Under a router table's lift plate, one foot holds the left guide post, the lifting screw's bearing and its lock. Datum: the screw's axis and the plate's underside.
- Post: 16 mm spigot, 19 mm long, pressed in 42 mm in front.
- Bearing 6902 (28 x 7 mm), top level with the datum. Below it, a 23.4 mm clip turns with the 15 mm journal, down to 8.5 mm; below 10 mm the screw is 14 mm.
- Lock: M12 screw from above, 20.7 mm right and 17.4 mm in front. It drives a 6 mm pin towards the lifting screw, 15 mm down.
- Plate screws: M5, at 57 and 27 mm in front and 36 mm behind.

The carriage stops against the foot 20 mm down. Stay within 23 mm to the left, and clear of the router base: 89 mm radius, centred 111 mm right and 30 mm behind. Load 120 N down. 1,500 a year.

Post and screw must stay parallel, so one piece of 20 mm 6061 plate carries both. It is cut to outline, then its seats are drilled and reamed together.

The bearing seat is 28 mm across and 7 mm deep. Below it a 25 mm bore leaves a 1.5 mm lip under the outer ring; 120 N on its 125 mm² is 1 MPa. That bore runs to 10.5 mm and gives the clip room to turn. From there a 15.5 mm hole passes the screw.

The outline follows the holes: a 25 mm wide bar for the post and plate screws, a 38 mm boss that leaves 5 mm round the bearing, and a 20 mm wide lobe round the M12 thread. The lobe stays 3 mm clear of the router base. A 6.2 mm cross bore, drilled from outside through the lock thread, guides the pin and leaves 1.9 mm below it.

CAD program (CadQuery, mm):

```python
"""Drive foot. Carries the left post, the lead screw's bearing and the lock.

x and y are from the router's axis, with the lead screw at SCREW_AT; z is from the plate's underside, but PIN_Z from its top.
"""

from math import cos, radians, sin
import cadquery as cq

SIDES = (-1, 1)


def polar(radius, angle, centre=(0, 0)):
    return centre[0] + radius * cos(radians(angle)), centre[1] + radius * sin(radians(angle))


PLATE_T = 10
SCREW_AT = (-111, -30)
POSTS, POST_PITCH = [(x * 111, -72) for x in SIDES], 30
POST_SCREWS = [(x, y + s * POST_PITCH / 2) for x, y in POSTS for s in SIDES]
POST_SCREWS += [(SCREW_AT[0], 6)]
SPIGOT_D = 16
FOOT_L = 45
FOOT_W = 25
FOOT_T = 20
BEARING_D = 28
BEARING_T = 7
BEARING_BOSS = 38
BEARING_LIP = 25
LEAD_CLEAR = 15.5
CLIP_ROOM = 3.5
BRAKE_OUT, BRAKE_ANGLE, BRAKE_D = 27, -40, 12  # the lock screw: distance and direction from the lead screw, and thread
BRAKE_AT = polar(BRAKE_OUT, BRAKE_ANGLE, SCREW_AT)
BRAKE_BOSS = 20
PIN_BORE = 6.2
PIN_Z = -25


def drive_foot_body():
    (x, y), end = POSTS[0], (FOOT_L - POST_PITCH) / 2
    y0, y1 = y - FOOT_L / 2, POST_SCREWS[-1][1] + end
    body = (
        cq.Workplane("XY")
        .center(x, (y0 + y1) / 2)
        .rect(FOOT_W, y1 - y0)
        .extrude(-FOOT_T)
        .edges("|Z")
        .fillet(3)
    )
    bearing_boss = cq.Workplane("XY").center(*SCREW_AT).circle(BEARING_BOSS / 2).extrude(-FOOT_T)
    brake_boss = (
        cq.Workplane("XY")
        .center(*polar(BRAKE_OUT / 2, BRAKE_ANGLE, SCREW_AT))
        .slot2D(BRAKE_OUT + BRAKE_BOSS, BRAKE_BOSS, BRAKE_ANGLE)
        .extrude(-FOOT_T)
    )
    return body.union(bearing_boss).union(brake_boss)


foot = (
    drive_foot_body()
    .faces(">Z")
    .workplane(origin=(0, 0, 0))
    .pushPoints(POSTS[:1])
    .hole(SPIGOT_D)
    .pushPoints([SCREW_AT])
    .hole(LEAD_CLEAR)
    .pushPoints([BRAKE_AT])
    .hole(BRAKE_D)
    .pushPoints([at for at in POST_SCREWS if at[0] < 0])
    .hole(5)
    .pushPoints([SCREW_AT])
    .cboreHole(BEARING_LIP, BEARING_D, BEARING_T, BEARING_T + CLIP_ROOM)
)

pin_plane = cq.Plane(
    origin=(*SCREW_AT, PLATE_T + PIN_Z),
    xDir=(0, 0, 1),
    normal=(*polar(1, BRAKE_ANGLE), 0),
)
pin_bore = cq.Workplane(pin_plane).circle(PIN_BORE / 2).extrude(BRAKE_OUT + BRAKE_BOSS)

result = foot.cut(pin_bore)
```
